A 31 kg vacuum blower travels on a gantry carriage and has to sit with its rubber mounts 120 mm above a 6 mm steel deck. Two supports, 170 mm apart, carry it; design one. Each takes two mounts of 40 mm diameter with M8 studs, 142 mm to either side of the support's middle, and the stud's nut has to be reached after the blower is on.

The carriage brakes at up to 5.5 m/s2 along the support, several times a minute, and the blower's axis is 245 mm above the mounts' seat. At twelve machines a year that makes 24 supports.

The load is light: 31 kg is about 150 N a support, and braking adds 31 x 5.5 = 170 N in all. Height and access to the nuts decide the shape.

A 60 x 120 x 4 mm hollow section stood on its narrow side gives exactly the 120 mm. Its 60 mm top leaves 10 mm beside each 40 mm mount. It is sawn to 344 mm, so each stud hole lies 30 mm from an open end and a spanner reaches the nut inside. Two 9 mm holes go through the top wall only; the lower wall stays whole and is welded to the deck.

Saw, drill, weld and paint is all it takes.

The model, in CadQuery:

```python
"""Blower stand. It runs along z from one end, and y is up: the deck is at y = -60, the mounts' seat at y = 60."""

import cadquery as cq

BLOWER_FEET_Y = 142
BLOWER_STAND = (60, 120, 4)
CLEAR = {4: 4.5, 5: 5.5, 6: 6.6, 8: 9, 10: 11, 12: 13.5, 14: 15.5, 16: 17.5, 20: 22}


def rounded_bar(w, h, r, length):
    return cq.Workplane("XY").rect(w, h).extrude(length).edges("|Z").fillet(r)


def tube(w, h, wall, length):
    bore = rounded_bar(w - 2 * wall, h - 2 * wall, wall, length)
    return rounded_bar(w, h, 2 * wall, length).cut(bore)


STAND_L = 2 * BLOWER_FEET_Y + 60

holes = (
    cq.Workplane("XZ", origin=(0, BLOWER_STAND[1] / 2, STAND_L / 2))
    .pushPoints([(0, s * BLOWER_FEET_Y) for s in (-1, 1)])
    .circle(CLEAR[8] / 2)
    .extrude(BLOWER_STAND[2])
)

stand = tube(*BLOWER_STAND, STAND_L).cut(holes)

result = stand
```
